The drain of a 10 litre crop-spraying tank is closed by a hand-tightened screw cap. A soft seal between cap and neck must make up for the unevenness of a moulded tank.

- The neck's end face has a 27 mm hole and is 41 mm across, with its outer edge rounded by 3.6 mm.
- The closed cap leaves 3.5 mm between its floor and the neck's face.
- Inside the cap, the thread's crests stand at 41.6 mm across. Behind them is a recess 45.8 mm across, where the seal should stay when the cap is off.
- About 0.42 m of liquid stands above, which a 3 g landing turns into 12 kPa.
- Pesticide and fertiliser solutions; opened daily.
- Must be replaceable by hand, without glue. 600 a year.

A hand-tightened cap cannot press a hard gasket flat against an uneven neck. Closed-cell sponge rubber can follow it with little force, and its closed cells do not soak up the liquid.

The sheet is 5 mm thick. In the 3.5 mm gap it is squeezed by 30%, enough to fill small hollows without crushing the foam. The ring is 44.8 mm across, so it has 0.5 mm to spare round its edge in the 45.8 mm recess, and reaches 1.6 mm behind the thread's crests. It therefore stays in the cap, yet bends out by hand.

The hole is 25 mm, 2 mm smaller than the neck's, so the flat land is covered right to its inner edge even when the ring sits off centre. The part is a plain flat ring, simply cut from sheet.

The part in OpenSCAD (millimetres):

```openscad
// Drain gasket.

$fn = 192;

GASKET_T = 5;
GASKET_PLAY = 0.2;
DRAIN_D = 45;
DRAIN_BORE = 27;
eps = 0.01;

difference() {
    cylinder(d = DRAIN_D - GASKET_PLAY, h = GASKET_T);
    translate([0, 0, -eps])
        cylinder(d = DRAIN_BORE - 2, h = GASKET_T + 2 * eps);
}
```
